Inside each column head of a climber, a rope sheave turns on a 6200 ball bearing (10 mm bore, inner ring about 16.4 mm outside). An M10 screw passes through the column's 3 mm back wall and the bearing into a steel block. Your part fills the space on each side of the bearing: wall to bearing at the back, bearing to block at the front. The same piece should serve both.

Each space is 5.5 mm long. The sheave turns with the outer ring and stands 1.5 mm proud of the bearing's faces; its side opening is at least 26 mm across.

The rope pulls with up to 2 kN and turns through a right angle, so the sheave is loaded with 2.8 kN, 10 mm from the wall. Only the wall supports the screw. We need 1,200 a year.

The two ends have different jobs, so the piece is stepped. Toward the bearing, a 16 mm neck presses on the inner ring only. It passes through the sheave's opening with 5 mm to spare all round.

Toward the wall, a 30 mm flange gives the cantilevered screw a broad footing. The load makes 2.8 kN × 10 mm = 28 N·m there, and a plain 16 mm sleeve would press it into a small patch of 3 mm wall. The flange is 2.5 mm thick, which leaves 1.5 mm between it and the turning sheave.

The bore is 10.2 mm, a close fit on the screw. At the front the same piece is turned round, with its flange against the block.

It is turned from free-cutting steel bar, drilled, parted off and faced to length. Zinc plating keeps off rust.

The model, in FreeCAD:

```python
"""Sheave spacer."""

import FreeCAD as App
import Part
from FreeCAD import Vector

SPACER_L = 5.5

flange = Part.makeCylinder(15, 2.5)
hub = Part.makeCylinder(8, SPACER_L)
bore = Part.makeCylinder(5.1, SPACER_L + 2, Vector(0, 0, -1))

result = flange.fuse(hub).cut(bore).removeSplitter()
Part.show(result)
```
